Two flat bars hold a 3.8 kg battery down on a sheet-metal tray in a small electric car, and one of these stands under each bar end so that the screws can be tightened hard without crushing the battery. Measured from the tray's top face the bar's underside belongs at 98 mm; an M6 x 110 screw runs down through the bar into a nut in the tray, its axis 6.55 mm from the battery's side, and clamps with up to 5 kN. It should also stop the battery from sliding sideways, about 75 N over rough ground; twelve are needed a year.

The job is a column with a hole, so a sawn length of aluminium tube does it. The length, 98 mm, is the one size that matters: it puts the bar just on the battery while the screw's force goes straight into the tray.

Tube of 12.7 mm outside diameter has a radius of 6.35 mm, which leaves 0.2 mm to the battery's side. The 2.5 mm wall makes the bore 7.7 mm, so the tube can shift 0.85 mm on its screw. It is pushed against the battery first and then clamped, which takes up the gap and up to 0.65 mm more on each side if the battery is narrow.

The section is 80 mm². At 5 kN it sees 62 MPa, far below what 6061-T6 yields at. The cut edges are tumbled, so they don't dig into the battery's case.

The part in build123d (millimetres):

```python
"""Battery spacer. The bar's screw clamps it solid; its play on the screw lets it be pushed against the battery first."""

from build123d import *

CLEARANCE = 70
LOW = (Align.CENTER, Align.CENTER, Align.MIN)
THIN = 1.9
TUBE = 31.75
FRAME_TOP = CLEARANCE + TUBE
DECK_TOP = FRAME_TOP + THIN
BATTERY = (110, 250, 97)
BAR_SUNK = 2
BATTERY_PAD = 3
BATTERY_TOP = DECK_TOP + BATTERY_PAD + BATTERY[2]
SPACER, SPACER_WALL = 12.7, 2.5
BAR_Z = BATTERY_TOP - BAR_SUNK

with BuildPart() as spacer:
    Cylinder(SPACER / 2, BAR_Z - DECK_TOP, align=LOW)
    Hole(SPACER / 2 - SPACER_WALL)

result = spacer.part
```
